A lawn robot charges through two metal strips on its flank, which slide along the dock's sprung contacts as it drives in. This part holds the strips.

Datum: middle of the rear strip, on the flat wall that the part is fixed to; x forward, y up, z out of the wall.
- Strips: bronze, 26 × 5 × 0.6 mm, lengthwise along x, at x 0 and 81; contact faces at z 20.6; two legs each, 14 mm long, point to the wall for soldering
- Wall: holes for 2.9 mm screws at x 28 and 53, y −2.5, driven from behind; 16 mm hole for the lead at x 81, y −7.5
- Round the part: ledges of the wall under it, with their tops at y −12.1 back of x 42 and at y −23.1 ahead of it; the wall's flat ends at y 5.5, and above it the hood's lower edge lies about 1 mm further in
- 21 V, 3 A; wet grass must not bridge the strips
- Rain and sun
- 20,000 a year

The strips must stand at an exact place and not work loose as the dock rubs along them, so I mould the plastic round them. The part is ASA, for the sun.

A base 10 mm deep and 127 long covers the screws and the lead's hole. Only under the strips does it rise further, in two separate rounded bumps 20 mm high. The valley between them lengthens the way that wet grass would have to bridge. The bumps have rounded ends and bevelled edges, so the dock's springs ride up on them, and the strips stand 0.6 proud so that the springs then bear on metal, not on the plastic beside it.

Solid bumps would sink and pull the strips out of line. The part is therefore hollow from behind, with walls of about 2 mm. The legs pass through the bumps' tops and stand free inside for 11 mm, where the wires are soldered. Two 6 mm bosses take the screws from behind, so nothing shows outside.

The part in FreeCAD (millimetres):

```python
"""Contact carrier. Lies on z = 0, with the brief's axes; the brief's datum is at x = 200, y = 147.5."""

import math
import FreeCAD as App
import Part
from FreeCAD import Vector

INSIDE_R = 1.2
FINE_DRAFT = 0.01  # on ribs, bosses and guides
SMALL_PILOT = 2.3
SMALL_BOSS = 6
CONTACT_X, CONTACT_Z = (200, 281), 150
CARRIER = [(177, 136, 11), (244, 136, 8), (260, 125, 8), (304, 125, 11), (304, 161, 9), (177, 161, 11)]  # (x, y, r)
CARRIER_DEPTH, BUMP_DEPTH = 10, 20
CARRIER_SCREWS = [(228, 145), (253, 145)]
STRIP_LENGTH, STRIP_WIDTH, STRIP_THICK, STRIP_LEG = 26, 5, 0.6, 14


def oblong(x0, x1, y0, y1, r):
    return [(x0, y0, r), (x1, y0, r), (x1, y1, r), (x0, y1, r)]


def outline(corners, z=0, grow=0):
    """A closed wire through corners (x, y, radius), counter-clockwise, moved outward by grow."""
    turns = []
    for before, corner, after in zip(corners[-1:] + corners[:-1], corners, corners[1:] + corners[:1]):
        p = Vector(corner[0], corner[1], z)
        a = (p - Vector(before[0], before[1], z)).normalize()
        b = (Vector(after[0], after[1], z) - p).normalize()
        mitre = Vector(a.y + b.y, -a.x - b.x, 0) * (1 / (1 + a.dot(b)))
        p, side = p + mitre * grow, math.copysign(1, a.cross(b).z)
        r = max(corner[2] + side * grow, 0.3) if corner[2] else 0
        run = r * abs(a.cross(b).z) / (1 + a.dot(b))
        middle = p - (mitre - Vector(mitre).normalize()) * (side * r)
        turns.append((p - a * run, middle, p + b * run, r))
    edges = []
    for (start, middle, end, r), following in zip(turns, turns[1:] + turns[:1]):
        if r:
            edges.append(Part.Arc(start, middle, end).toShape())
        edges.append(Part.LineSegment(end, following[0]).toShape())
    return Part.Wire(edges)


def drafted(corners, *levels):
    """A solid on that outline through levels (z, grow)."""
    return Part.makeLoft([outline(corners, z, grow) for z, grow in levels], True, True)


def peg(at, d, tip, root):
    """A boss, d across at z = tip and wider toward z = root."""
    height = root - tip
    return Part.makeCone(d / 2, d / 2 + FINE_DRAFT * height, height, Vector(at[0], at[1], tip))


def pin(at, d, z0, z1):
    return Part.makeCylinder(d / 2, z1 - z0, Vector(at[0], at[1], z0))


def level_edges(shape, height):
    return [e for e in shape.Edges if all(abs(v.Z - height) < 0.01 for v in e.Vertexes)]


def rounded(solid, radius, height):
    """The solid with its edges at that height rounded."""
    return solid.makeFillet(radius, level_edges(solid, height))


def make_charging_strip():
    """Its face lies on z = 0 and its legs point down."""
    outer = STRIP_LENGTH / 2
    inner = outer - STRIP_THICK
    profile = [
        (-outer, -STRIP_LEG, 0),
        (-inner, -STRIP_LEG, 0),
        (-inner, -STRIP_THICK, 2 * STRIP_THICK),
        (inner, -STRIP_THICK, 2 * STRIP_THICK),
        (inner, -STRIP_LEG, 0),
        (outer, -STRIP_LEG, 0),
        (outer, 0, 3 * STRIP_THICK),
        (-outer, 0, 3 * STRIP_THICK),
    ]
    strip = Part.Face(outline(profile, -STRIP_WIDTH / 2)).extrude(Vector(0, 0, STRIP_WIDTH))
    return strip.rotated(Vector(0, 0, 0), Vector(1, 0, 0), 90)


def strip_places():
    return [Vector(x, CONTACT_Z - 2.5, BUMP_DEPTH + STRIP_THICK) for x in CONTACT_X]


bumps = [oblong(x - 19, x + 19, CONTACT_Z - 9.6, CONTACT_Z + 9.6, 9.5) for x in CONTACT_X]
carrier = drafted(CARRIER, (0, 0), (CARRIER_DEPTH - 0.8, -0.2), (CARRIER_DEPTH, -1))
carrier = carrier.multiFuse(
    [drafted(b, (CARRIER_DEPTH, -0.2), (BUMP_DEPTH - 3, -0.7), (BUMP_DEPTH, -3)) for b in bumps]
).removeSplitter()

hollows = [rounded(drafted(b, (3, -2.3), (BUMP_DEPTH - 2, -2.75)), 2.5, BUMP_DEPTH - 2) for b in bumps]
room = rounded(drafted(CARRIER, (-1, -2), (CARRIER_DEPTH - 2, -2.3)), INSIDE_R, CARRIER_DEPTH - 2)
room = room.multiFuse(hollows).removeSplitter()
for at in CARRIER_SCREWS:
    room = room.cut(peg(at, SMALL_BOSS, 0, CARRIER_DEPTH).cut(pin(at, SMALL_PILOT, -1, CARRIER_DEPTH)))
carrier = carrier.cut(room)

for place in strip_places():
    carrier = carrier.cut(make_charging_strip().translated(place))  # moulded in

result = carrier.removeSplitter()
Part.show(result)
```
